- A large button on top of a pipetting carriage: the operator presses it to let the machine push on tips. Lamps under it must shine through.
- It must work wherever it is pressed, and stay in place if the machine is turned over.
- Datum: the top of the circuit board below.
- Three push switches on a 62 mm circle at 60, 180 and 300°, plungers at 4.3 mm; 0.3 mm travel, 1.6 N each. Each gets a rubber pad 5 mm across and 2 mm thick.
- Three 3.3 mm holes in the board on the same circle at 0, 120 and 240°. The board is 1.6 mm thick, and a motor lies 4 mm beneath it.
- Opening in the cover: 65.4 mm across, its rim at 15.4 mm. The cover's underside is arched from side to side, 9.9 mm up at the middle, radius 447 mm, and rises 0.7° toward the back.
- A hard blow must not break the switches.
- 300 a year.

Light has to pass, and 300 a year won't pay for a mould, so the button is printed in translucent resin with a 2 mm skin.

It is a domed cap 64 mm across, 0.7 mm clear of the opening all round, and it stands about 5.5 mm above the rim. It simply lies on the three switches. They are wired in parallel and spread on a wide circle, so a press near any edge closes at least one. Round seats place the rubber pads; they are 0.2 mm wider and don't grip, so the pads are glued in.

Between the switches stand three feet, which end 1 mm above the board. The pads take up what the switches' 0.3 mm can't, and then the feet take the blow, if it falls in the middle or over a foot. A 3 mm pin under each foot slides in the board and keeps the button centred.

A blow at the edge over a switch misses these three. With them alone the button would tip, and that side would sink about 1.4 mm before the two nearest feet landed, so the blow would go through the switch. So six more feet, as wide and as low as these but without pins, stand on the same circle 15° to each side of every switch. There they land after about 1 mm, as in the middle, and they reach 32.7 mm out, past the cap's edge at 32 mm, so the button can't tip over them.

A 69 mm flange, shaped to the cover's arch with 1.2 mm of play, keeps it captive. The pins go in three ways round, but the flange fits the cover in only one: turned by a third, it would stand about 0.5 mm into the cover and could hold a switch down. A notch 1 mm deep in the flange's rear edge shows the way round.

The model, in CadQuery:

```python
"""Load button. It lies by its weight on three switches in parallel, clear of the shell, and works wherever it is pressed; a rubber pad on each switch takes the overtravel. z = 0 lies 200.6 below the top of the board, and +Y is the back."""

import math
import cadquery as cq

SHELL_WALL = 3
SHELL_DRAFT = 0.7
SHELL_CROWN, CROWN_R = 213.5, 450
BEZEL_TOP = 216
BUTTON_D = 64
BUTTON_TOP = 221.5
BUTTON_SKIRT = 206
BUTTON_FLANGE, BUTTON_PCD, BUTTON_PIN, BUTTON_PAD = 69, 62, 3, (5, 2)
BUTTON_PLAY = 1.2
BUTTON_TRAVEL = 1
BRIDGE_Z = (144, 154)
BOARD_T = 1.6
CARRIAGE_SPACER = 45
KEY_SWITCH = (6, 3.5, 3.5, 0.8)


def ring(d, count, start=0):
    return [(d / 2 * math.cos(a := math.radians(start + 360 * k / count)), d / 2 * math.sin(a)) for k in range(count)]


def rods(places, d, z0, z1):
    """A cylinder at each place, from z0 to z1."""
    return cq.Workplane("XY", origin=(0, 0, z0)).pushPoints(places).circle(d / 2).extrude(z1 - z0)


def dome_radius(half_width, rise):
    """The radius of an arc that is level at the axis and falls by rise at half_width."""
    return (half_width**2 + rise**2) / (2 * rise)


BUTTON_FLOOR = BRIDGE_Z[1] + CARRIAGE_SPACER + BOARD_T
BUTTON_SWITCHES, BUTTON_PINS = ring(BUTTON_PCD, 3, start=60), ring(BUTTON_PCD, 3)
BUTTON_FEET = BUTTON_PINS + ring(BUTTON_PCD, 3, start=45) + ring(BUTTON_PCD, 3, start=75)  # one over each pin, and one 15 degrees to each side of every switch
BUTTON_SEAT = BUTTON_FLOOR + KEY_SWITCH[1] + KEY_SWITCH[3] + BUTTON_PAD[1]

r, w = BUTTON_D / 2, 2
crown = (
    cq.Workplane("XZ")
    .circle(CROWN_R - SHELL_WALL)
    .extrude(BUTTON_D, both=True)
    .translate((0, 0, -CROWN_R))
    .rotate((0, 0, 0), (1, 0, 0), SHELL_DRAFT)
    .translate((0, 0, SHELL_CROWN - BUTTON_PLAY))
)
flange = (  # keeps it under the shell's crown
    cq.Workplane("XY", origin=(0, 0, BUTTON_SKIRT))
    .circle(BUTTON_FLANGE / 2)
    .circle((BUTTON_D - 1) / 2)
    .extrude(SHELL_CROWN - BUTTON_SKIRT)
    .intersect(crown)
    .cut(rods([(0, BUTTON_FLANGE / 2 + 1)], 4, BUTTON_SKIRT, SHELL_CROWN))  # a notch 1 deep in the rear edge shows the way round
)
button = (
    cq.Workplane("XZ")
    .moveTo(r, BEZEL_TOP + 1.5)
    .lineTo(r, BUTTON_SKIRT)
    .lineTo(r - 2 * w, BUTTON_SKIRT)
    .lineTo(r - w, BUTTON_SKIRT + w)
    .lineTo(r - w, BEZEL_TOP)
    .radiusArc((0, BUTTON_TOP - w), -dome_radius(r - w, BUTTON_TOP - w - BEZEL_TOP))
    .lineTo(0, BUTTON_TOP)
    .radiusArc((r, BEZEL_TOP + 1.5), dome_radius(r, BUTTON_TOP - BEZEL_TOP - 1.5))
    .close()
    .revolve(360, (0, 0, 0), (0, 1, 0))
    .union(flange)
    .union(rods(BUTTON_SWITCHES, BUTTON_FLANGE - BUTTON_PCD - 0.2, BUTTON_SKIRT, BUTTON_SEAT + 1))  # seats of the pads
    .cut(rods(BUTTON_SWITCHES, BUTTON_PAD[0] + 0.2, BUTTON_SKIRT, BUTTON_SEAT))
    .union(rods(BUTTON_FEET, 5.5, BUTTON_FLOOR + BUTTON_TRAVEL, BUTTON_SKIRT))  # feet that land on the board, and spare the switches
    .union(rods(BUTTON_PINS, BUTTON_PIN, BUTTON_FLOOR - 3.5, BUTTON_SKIRT))  # guided in the board
)

result = button
```
